Oil mist must not creep along a cable duct into an electrical cabinet. Design the plug that stops it, 25 a year.

The duct is rectangular, 194 × 94 mm inside. Datum: its axis, at the cabinet end, looking from the duct into the cabinet, with x to the right and z up. Two cable supports, one on the duct's floor and one on its roof, each 176 mm wide and 12 mm high, occupy 8 to 36 mm in from that end, and the bundles are tied down on them; beyond them the duct is free for 278 mm.

Cable bundles pass straight through, already laid:
- Lower row, undersides at z −35: x −66, −44, −22, 0, 22, 44, 66; diameters 18, 17, 17, 17, 15, 15, 17 mm.
- Upper row, tops at z +35: x −66, −44, 0, 44; diameters 8, 6, 15, 14 mm.

Cables can't be unplugged to fit it. Sealant is available for the small gaps between cables in a bundle. There is no pressure difference to speak of.

The plug has to close round cables that are already in place, so it must be soft and open at its edges. I use closed-cell nitrile foam, which resists oil and doesn't soak it up.

The block is 196 × 96 mm, 1 mm oversize on every side, so it presses against the duct. It is 25 mm thick and sits 70 mm in from the cabinet end, 34 mm behind the cable supports.

Each bundle gets a round hole of its own diameter. From every hole a slit runs to the nearest long edge: down from the lower row, up from the upper. The fitter opens a slit and presses the bundle in. The narrowest web between holes is 4.5 mm.

The slits are plain knife cuts that take no foam out, so the squeeze holds them shut. Slits 1 mm wide wouldn't close again: they would take 7 mm out of the lower edge and 4 mm out of the upper, and the duct squeezes the width by only 2 mm, so 5 mm and 2 mm would stay open to the mist. The model draws each cut 0.05 mm wide only so that it shows; the knife goes along it once.

The block wouldn't go in whole. The supports leave 70 mm between them, and a 96 mm block can't slide past bundles that are tied down there. So it is cut in two along z 0, which is clear of every hole. The fitter undoes one row's ties at the cabinet end, presses that row into its 48 mm half, takes it past the support, where at least 52 mm is free, pushes it on until it lies 70 mm in, and ties the row down again. Then he takes the other row's half past its support, moves it out against the duct in the 34 mm behind, pushes it level with the first and ties that row down.

That is why the plug sits 70 mm in: a first half at 40 mm would leave only 35 mm between itself and the other support, and the second half couldn't pass. Sealant goes on the joint.

The outline is the same through the thickness, so it is cut from flat sheet in one pass. Sealant fills what foam can't.

The model, in OpenSCAD:

```openscad
// Duct seal. Two halves of foam that keep oil mist out of the cabinet.
// Drawn in the machine's coordinates: the brief's datum, the duct's axis at the
// cabinet end, lies at x 860, y 1940, z 1330, and y runs toward the cabinet.

$fn = 96;

SIDES = [-1, 1];
TUBE_WALL = 3;
LANE = 22;
LANES = 7;
BRIDGE_H = 12;
DUCT_X = 860;
DUCT_Z = 1330;
DUCT_W = 200;
DUCT_H = 100;
DUCT_SEAL_Y = [1845, 1870];
DUCT_SQUEEZE = 1;
// a knife cut takes no foam out; it is drawn this wide only so that it shows
KNIFE = 0.05;
// each lane's bundle, below and above, as [lane, diameter]
DUCT_NOTCHES = [
    [[0, 18], [1, 17], [2, 17], [3, 17], [4, 15], [5, 15], [6, 17]],
    [[1, 14], [3, 15], [5, 6], [6, 8]]
];

wide = DUCT_W / 2 - TUBE_WALL;
high = DUCT_H / 2 - TUBE_WALL;
depth = DUCT_SEAL_Y[1] - DUCT_SEAL_Y[0];
eps = 0.01;

function bridge_lane(k) = LANE * (k - (LANES - 1) / 2);

// A round hole for a bundle, with a slit out to the edge of the foam
module notch(d, side) {
    circle(d = d);
    translate([-KNIFE / 2, side > 0 ? 0 : -DUCT_H])
        square([KNIFE, DUCT_H]);
}

// x and z, looking from the duct into the cabinet
module notches() {
    for (i = [0 : len(SIDES) - 1], bundle = DUCT_NOTCHES[i]) {
        side = SIDES[i];
        d = bundle[1];
        translate([
            DUCT_X - side * bridge_lane(bundle[0]),
            DUCT_Z + side * (high - BRIDGE_H - d / 2)
        ])
            notch(d, side);
    }
}

// The cut between the two halves, clear of every hole
module joint() {
    translate([DUCT_X - DUCT_W / 2, DUCT_Z - KNIFE / 2])
        square([DUCT_W, KNIFE]);
}

module seal() {
    difference() {
        translate([
            DUCT_X - wide - DUCT_SQUEEZE,
            DUCT_SEAL_Y[0],
            DUCT_Z - high - DUCT_SQUEEZE
        ])
            cube([2 * (wide + DUCT_SQUEEZE), depth, 2 * (high + DUCT_SQUEEZE)]);

        translate([0, DUCT_SEAL_Y[1] + eps, 0])
            rotate([90, 0, 0])
                linear_extrude(height = depth + 2 * eps) {
                    notches();
                    joint();
                }
    }
}

seal();
```
